- Joins two bought air drives of an unloading arm: a rotary table below and a guided lift cylinder above.
- The table is 44 mm across, with four M4 threads, 8 mm deep, on a 30 mm circle, at 45 degrees to the cylinder's sides.
- The cylinder's base is flat, 30 x 64 mm. Two M5 screws pass down through it, 54 mm apart on its long centre line, and stand 7 mm out below.
- Both share one vertical axis.
- It swings through 90 degrees with 1 N m. An arm and a 0.1 kg part, 150 mm out, tilt it with less than 1 N m.
- Five a year, in a dry room.

The two screw patterns cannot meet directly: the cylinder's screws sit 27 mm from the axis, beyond the table's 22 mm edge. A plate between them takes each pattern in its own way.

It is 44 mm wide like the table and 68 mm long, which leaves 4.5 mm of metal outside each M5 hole. Those holes are tapped right through the 10 mm thickness, so all 7 mm of each screw finds thread.

The M4 screws go in first, from above, and the cylinder then covers them. Their heads are 4 mm high and lie in 4.4 mm counterbores, so the cylinder sits flat. Under each head 5.6 mm remain.

Loads of about 1 N m ask little of such a plate. It is milled from 6061-T6 in two set-ups, which adds little to what the table must turn.

CAD program (build123d, mm):

```python
"""Lift adapter."""

import math
from build123d import *

def pair(v):
    return (-v, v)


def grid(xs, ys):
    return [(x, y) for x in xs for y in ys]


def ring(d, count, start=0, centre=(0, 0)):
    """Spots on a bolt circle."""
    turns = [math.radians(start + 360 * k / count) for k in range(count)]
    return [(centre[0] + d / 2 * math.cos(a), centre[1] + d / 2 * math.sin(a)) for a in turns]


CLEARANCE = {2.5: 2.9, 3: 3.4, 4: 4.5, 5: 5.5, 6: 6.6, 8: 9}  # ISO 273 medium
COUNTERBORE = {3: (6.2, 3.4), 4: (7.8, 4.4), 5: (9.5, 5.5), 6: (11, 6.5), 8: (14.5, 8.5)}  # diameter, depth
ROTARY_TABLE_SPOTS = ring(30, 4, 45)
ADAPTER = (44, 68, 10)
LIFT_SPOTS = grid((0,), pair(27))
WAYS = {"+X": (1, 0, 0), "-X": (-1, 0, 0), "+Y": (0, 1, 0), "-Y": (0, -1, 0), "+Z": (0, 0, 1), "-Z": (0, 0, -1)}
DOWN = (Align.CENTER, Align.CENTER, Align.MAX)
CUT = Mode.SUBTRACT
CENTRE = [(0, 0)]


def on(face, level, spots=CENTRE):
    """Places on a face that looks the given way; a spot lists the two other coordinates in x, y, z order."""
    k = "XYZ".index(face[1])
    across = {"+X": "+Y", "-X": "-Y", "+Y": "-X"}.get(face, "+X")
    return [Location(Plane((*spot[:k], level, *spot[k:]), WAYS[across], WAYS[face])) for spot in spots]


def span(size, centre=0):
    return (centre - size / 2, centre + size / 2)


def block(x, y, z, r=0, along="Z", mode=Mode.ADD):
    """A block between limits, with its edges along one axis rounded."""
    limits = [x, y, z]
    low, high = limits.pop("XYZ".index(along))
    with BuildSketch(Plane(on("+" + along, low, [[sum(v) / 2 for v in limits]])[0])) as outline:
        Rectangle(*[v[1] - v[0] for v in limits])
        if r:
            fillet(outline.vertices(), r)
    extrude(outline.sketch, amount=high - low, dir=WAYS["+" + along], mode=mode)


def drill(places, d, depth):
    with Locations(*places):
        Cylinder(d / 2, depth, align=DOWN, mode=CUT)


def clear(places, m, depth):
    drill(places, CLEARANCE[m], depth)


def counterbore(places, m, depth):
    clear(places, m, depth)
    drill(places, *COUNTERBORE[m])


def tap_through(places, m, depth):
    drill(places, m, depth)


w, d, t = ADAPTER
with BuildPart() as plate:
    block(span(w), span(d), (0, t), 4)
    counterbore(on("+Z", t, ROTARY_TABLE_SPOTS), 4, t)
    tap_through(on("+Z", t, LIFT_SPOTS), 5, t)

result = plate.part
```
